In a sewer robot a small pinion turns the cutting head through this wheel, slowly and to and fro, in grease. The pinion has 17 teeth of module 1.5 over a face 14 mm wide, 51 mm from the wheel's axis, and the wheel must give a ratio of 3. The shaft is 30 mm in diameter with two opposite 8 × 7 × 18 keys, sunk 4 mm. Along it, from the face of the shaft's bush, the wheel has the room from 0 to 19 mm, where a shoulder stands; the pinion's teeth lie from 5.5 to 19.5. A plate 5 mm thick stands beside the bush and comes within 29.5 mm of the axis. The peak torque at the wheel is 67.5 N m. It must come off by hand for seal changes. Six a year.

A ratio of 3 to 17 teeth gives 51, with a tip diameter of 79.5 mm. At the peak the teeth carry 67.5 / 0.03825 = 1,765 N. I hob them in 16MnCr5 and case-harden them, since the same few teeth near the usual position see most of the work.

The plate beside the bush would foul a full-width wheel. So the teeth run only from 6 to 19, and a 44 mm hub fills the space from 0 to 6, inside the plate's edge. The hub also fixes the wheel between bush and shoulder without a screw.

The bore slides over the shaft and both keys. Each key carries 2,250 N on about 3 × 10 mm, or 75 MPa. The keyways have 0.5 mm corners, because a sharp corner could crack in hardening. Ten 10 mm holes on a 56 circle take out 80 g and leave a 3.4 mm rim under the teeth.

The model, in CadQuery:

```python
"""Roll wheel."""

import math
import cadquery as cq

LEAD = 0.5
CASE_LENGTH = 35
ROLL_MODULE = 1.5
WHEEL_TEETH = 51
BACKLASH = 0.1
JOURNAL = 30
WHEEL_REAR = 6
WHEEL_FRONT = 19


def cos(angle):
    return math.cos(math.radians(angle))


def section(*corners):
    """The half section of a round piece from its (radius, z) corners; a third number chamfers that corner."""
    points = []
    for before, corner, after in zip(corners[-1:] + corners[:-1], corners, corners[1:] + corners[:1]):
        for other in (before, after) if len(corner) == 3 else (corner,):
            step = corner[2] / math.dist(corner[:2], other[:2]) if other is not corner else 0
            points.append((corner[0] + (other[0] - corner[0]) * step, corner[1] + (other[1] - corner[1]) * step))
    return points


WHEEL_KEY = (8, 18, 7, 4)
WHEEL_HOLE_D, WHEEL_HOLES = 10, 10
WHEEL_HOLE_CIRCLE = 56
WHEEL_KEYWAY = JOURNAL / 2 + 3.3
KEYWAY_CORNER = 0.5
WHEEL_TIP = ROLL_MODULE * (WHEEL_TEETH / 2 + 1)
WHEEL_SECTION = section((JOURNAL / 2, 0, 0.3), (22, 0), (22, WHEEL_REAR, 0.8), (WHEEL_TIP, WHEEL_REAR), (WHEEL_TIP, WHEEL_FRONT), (JOURNAL / 2, WHEEL_FRONT, LEAD))


def flank(module, teeth, backlash, steps=5):
    """(radius, half angle of the tooth) along a 20 degree involute, from root to tip."""
    pitch, base = module * teeth / 2, module * teeth / 2 * cos(20)
    root, tip = pitch - 1.25 * module, pitch + module

    def involute(r):
        angle = math.acos(min(base / r, 1))
        return math.tan(angle) - angle

    half = (math.pi * module / 2 - backlash) / 2 / pitch + involute(pitch)
    radii = [root + (tip - root) * (k / steps) ** 1.5 for k in range(steps + 1)]
    return [(r, half - involute(r)) for r in radii]


def tooth_gaps(teeth, start, end):
    side = [
        (r * math.cos(math.pi / teeth - a), r * math.sin(math.pi / teeth - a))
        for r, a in flank(ROLL_MODULE, teeth, BACKLASH)
    ]
    other_side = [(x, -y) for x, y in reversed(side)]
    x1, y1 = side[-1]
    gap = (
        cq.Workplane("XY", origin=(0, 0, start))
        .moveTo(*side[0])
        .spline(side[1:], includeCurrent=True)
        .lineTo(x1 + 1, y1)
        .lineTo(x1 + 1, -y1)
        .lineTo(x1, -y1)
        .spline(other_side[1:], includeCurrent=True)
        .close()
        .extrude(end - start)
        .val()
    )
    return (
        cq.Workplane("XY")
        .polarArray(0, 180 / teeth, 360, teeth)
        .eachpoint(lambda loc: gap.moved(loc))
    )


def round_keyway(x, y):
    """Through a hub that is hardened."""
    return (
        cq.Workplane("XY")
        .rect(x, y)
        .extrude(CASE_LENGTH, both=True)
        .edges("|Z")
        .fillet(KEYWAY_CORNER)
    )


wheel = (
    cq.Workplane("XZ")
    .polyline(WHEEL_SECTION)
    .close()
    .revolve(360, (0, 0), (0, 1))
    .cut(tooth_gaps(WHEEL_TEETH, WHEEL_REAR, WHEEL_FRONT))
    .cut(round_keyway(WHEEL_KEY[0], 2 * WHEEL_KEYWAY))
    .copyWorkplane(cq.Workplane("XY", origin=(0, 0, WHEEL_FRONT)))
    .polarArray(WHEEL_HOLE_CIRCLE / 2, 0, 360, WHEEL_HOLES)
    .hole(WHEEL_HOLE_D)
)

result = wheel
```
